- Covers the service opening in a test rover's flat deck, above the electronics box.
- Opening: 160 x 260 mm, corner radius 15.
- Six M4 threads in the deck, measured from the opening's centre: x = ±90 at y = 0 and ±130.
- A cable grommet with a 29 mm flange stands at (125, 135) and must stay clear.
- Load: a hand or a dropped tool; no one stands on it.
- Soil dust falls on it. The electronics below have their own sealed box.
- Opened often, with a hex key.
- Quantity: one a year.

A flat plate is enough, since the box below is sealed and the hatch only keeps out falling soil. I cut it from 2 mm 5052 sheet; there is nothing to bend.

It overlaps the opening by 19 mm all round, giving 198 x 298 mm. That puts the screws' centres 9 mm inside the long edges and leaves 11.5 mm to the grommet's flange. The six holes are 4.5 mm, so the M4 screws go in without lining the plate up exactly. Corners of 10 mm radius don't catch sleeves or cables.

The model, in FreeCAD:

```python
"""Hatch."""

import FreeCAD as App
import Part
from FreeCAD import Vector

SKIN = 2  # thickness of the hatch's sheet
CLEAR = {3: 3.4, 4: 4.5, 5: 5.5, 6: 6.6}  # clearance holes by thread
HATCH, HATCH_LAP, HATCH_SCREW = (160, 260), 19, 10
SIDES = (-1, 1)


def both(points):
    """Points on the right, and their mirror images on the left."""
    return [(side * x, y) for side in SIDES for x, y in points]


HATCH_HOLES = both([(HATCH[0] / 2 + HATCH_SCREW, way * HATCH[1] / 2) for way in (-1, 0, 1)])

width, length = HATCH[0] + 2 * HATCH_LAP, HATCH[1] + 2 * HATCH_LAP
hatch = Part.makeBox(width, length, SKIN, Vector(-width / 2, -length / 2, 0))
corners = [e for e in hatch.Edges if abs(e.CenterOfMass.z - SKIN / 2) < 1e-6]
hatch = hatch.makeFillet(10, corners)
hatch = hatch.cut([Part.makeCylinder(CLEAR[4] / 2, SKIN, Vector(x, y, 0)) for x, y in HATCH_HOLES])

result = hatch
Part.show(result)
```
